The last joint between an engine and its belt drive is closed inside a crowded frame. The engine slides in along the shaft line, and its stub shaft must enter this part.

Datum is the face of a flexible disc, 88 mm across. The part is held to the disc by two M8 screws, opposite each other on a 33 mm radius. At 90° to them sit the heads of two more screws, 13 mm in diameter and 8 mm high, on the same radius and on our side of the disc; they need free space.

The stub is 31.8 mm in diameter and reaches to 8 mm from the datum. Its 35 mm shoulder stops at 52 mm. Two M6 bolts cross it at 20 and 38 mm, at 45° to our M8 screws.

Torque peaks at 70 N m, at 6,300 rpm. Thirty a year.

A turned sleeve with a flange does both jobs. Its bore of 31.84 mm leaves 0.04 mm on the stub: free to slide, tight enough to run true at 6,300 rpm. It is 52 mm long and meets the stub's shoulder, which sets the depth.

The flange starts as an 88 mm disc, 8 mm thick, and is milled to a bar 37 mm wide. That leaves two arms with tapped M8 holes, and the other screws' heads stand 8 mm clear of their sides.

The barrel is 36 mm outside, so its wall is only 2.1 mm. Two M6 bolts share 70 N m, each pressing with 1,030 N on either side of the wall, or about 82 MPa on 2.1 x 6 mm. Aluminium would wear there under a pulsing engine; heat-treated 42CrMo4 won't. The 6.1 mm cross holes are reamed, but still leave each bolt at least 0.1 mm of play, so one may bear first and take all 70 N m. That is 2,060 N on either side, or about 165 MPa, which the steel still carries easily.

The model, in CadQuery:

```python
"""Coupling sleeve. The engine's shaft end slides into it, so that the last bolts of the drive go in across the shaft."""

import cadquery as cq

EDGE = 0.5  # lead-in chamfer of bores, seats and shaft ends
FLANGE_D = 88
FLANGE_T = 8
YOKE_W = 37
COUPLING_R = 33
DRIVE_D, DRIVE_WALL, DRIVE_COLLAR, DRIVE_BOLTS = 35, 1.5, 12, (26, 44)
COUPLING_SLEEVE_D, COUPLING_SPAN = 36, 64  # between the two flex discs that let the engine move on its mounts

DRIVE_SPIGOT = DRIVE_D - 2 * DRIVE_WALL - 0.2
COUPLING_SLEEVE = [
    (DRIVE_SPIGOT + 0.04, 0), (FLANGE_D, 0), (FLANGE_D, FLANGE_T), (COUPLING_SLEEVE_D, FLANGE_T),
    (COUPLING_SLEEVE_D, COUPLING_SPAN - DRIVE_COLLAR), (DRIVE_SPIGOT + 0.04, COUPLING_SPAN - DRIVE_COLLAR),
]  # corners (diameter, z)

# Every outside corner is chamfered; the one between flange and sleeve stays sharp
sleeve = (
    cq.Workplane("XZ")
    .polyline([(d / 2, z) for d, z in COUPLING_SLEEVE])
    .close()
    .revolve(360, (0, 0, 0), (0, 1, 0))
    .edges("%CIRCLE")
    .filter(lambda e: abs(e.Center().z - FLANGE_T) > 0.01 or e.radius() > COUPLING_R)
    .chamfer(EDGE)
)

# Cuts the flange to two tapped arms; the screws of the other flange pass beside them
sleeve = sleeve.intersect(cq.Workplane("XY").box(2 * FLANGE_D, YOKE_W, 200))
arm_holes = (
    cq.Workplane("XY")
    .pushPoints([(COUPLING_R, 0), (-COUPLING_R, 0)])
    .circle(8 / 2)
    .extrude(60, both=True)
)

# Drive bolts across the shaft, measured down from the far end of the span
bolt_holes = (
    cq.Workplane(cq.Plane(origin=(0, 0, COUPLING_SPAN), xDir=(0, 0, -1), normal=(1, 1, 0)))
    .pushPoints([(z, 0) for z in DRIVE_BOLTS])
    .circle(6.1 / 2)
    .extrude(60, both=True)
)

result = sleeve.cut(arm_holes).cut(bolt_holes)
```
